This part closes the left side of an instrument's rear bay, where mains and electronics sit. Measure y back from the cabinet's front and z up from the bench.

The opening runs from y 525 to 760 and from z 92 to 572. A vertical plate 10 mm thick ends against the part's inner face, centred at y 661, and has M4 threads in that edge at z 130, 370 and 500. A 4 mm acrylic pane lies flat on the outer face and is held at (y, z) 565, 104; 685, 104; 565, 560; 745, 560 and 745, 331. A connector plate of 60 x 162 sits on the outside at y 728, z 181, with screws 73 above and below its centre; its sockets need 40 x 122 behind it. A belt cover must come off past the corner in front of y 558 and above z 506.

The part needs a protective earth. It bears only the pull of plugs. 40 a year.

A flat sheet does this job: 234 x 478 x 4 in 5052, laser-cut, which leaves 1 mm to side sill, top rail and rear post.

The pane sets the thickness. It lies flat on the outside, so the three M4 screws into the vertical plate's edge must be countersunk. Their heads sink 2.5 mm and leave 1.5 under them; a 3 mm sheet would leave 0.5. Four millimetres also give the pane's and the connector plate's M4 screws 5.7 turns, so no nuts are needed behind.

The connector opening is 44 x 128 with corners of 4, which passes the sockets and leaves metal for the threads above and below. A notch of 33 x 65 in the upper front corner lets the belt cover off.

The earth stud is another countersunk M4, put in from outside at y 715, z 280. The sheet is powder coated, with its threads and countersinks made in a jig. The threads are masked from the coat. On the inside, a toothed washer under the stud's earth tag bites through the coat to the metal; without it the sheet would not be earthed.

The model, in CadQuery:

```python
"""Left bay side."""

import cadquery as cq

CLEARANCE = {4: 4.5}
SUNK_HEAD = 2.24  # times the thread's diameter, ISO 10642
DEPTH, HEIGHT = 800, 600
FOOT = 12
TUBE, SILL = 40, 80
TOP, DECK_Z = FOOT + HEIGHT, FOOT + SILL
UNDER = TOP - TUBE
BLOCK_EDGE = 12
PANE_Z = (DECK_Z + BLOCK_EDGE, UNDER - BLOCK_EDGE)
PANE_MID_Z = 331
BAY_SCREW_YZ = [(565, PANE_Z[0]), (685, PANE_Z[0]), (565, PANE_Z[1]), (745, PANE_Z[1]), (745, PANE_MID_Z)]
WALL_T = 2
LOWER_WALL_Y = 525
UPPER_WALL_Y = 654
PLATE_T, BAY_T = 10, 4
PLATE_FRONT = UPPER_WALL_Y + WALL_T
BAY_SCREWS = [(PLATE_FRONT + PLATE_T / 2, z) for z in (130, 370, 500)]
BELT_NOTCH_YZ = (558, 506)  # lets the X belt's cover off past the bay side
PANEL_W, PANEL_H = 60, 162
PANEL_Y, PANEL_Z = 728, 181
PANEL_SCREWS = [(PANEL_Y, PANEL_Z + s * 73) for s in (-1, 1)]
BAY_STUD = (715, 280)
SCREW_D = 4


def make_left_bay_side():
    """The plate lies flat: x rearward, y up."""
    rear, low, high = DEPTH - TUBE - 1, DECK_Z + 1, UNDER - 1
    window = (
        cq.Workplane("XY")
        .center(PANEL_Y, PANEL_Z)
        .rect(PANEL_W - 16, PANEL_H - 34)
        .extrude(BAY_T)
        .edges("|Z")
        .fillet(4)
    )
    return (
        cq.Workplane("XY")
        .polyline([
            (LOWER_WALL_Y, low),
            (rear, low),
            (rear, high),
            (BELT_NOTCH_YZ[0], high),
            BELT_NOTCH_YZ,
            (LOWER_WALL_Y, BELT_NOTCH_YZ[1]),
        ])
        .close()
        .extrude(BAY_T)
        .cut(window)
        # threads for the pane's and the panel's screws
        .faces(">Z")
        .workplane(origin=(0, 0, 0))
        .pushPoints(BAY_SCREW_YZ + PANEL_SCREWS)
        .hole(SCREW_D)
        # sunk screws, heads in the underside, where the workplane's y points down
        .faces("<Z")
        .workplane(origin=(0, 0, 0))
        .pushPoints([(y, -z) for y, z in BAY_SCREWS + [BAY_STUD]])
        .cskHole(CLEARANCE[SCREW_D], SUNK_HEAD * SCREW_D, 90)
    )


result = make_left_bay_side()
```
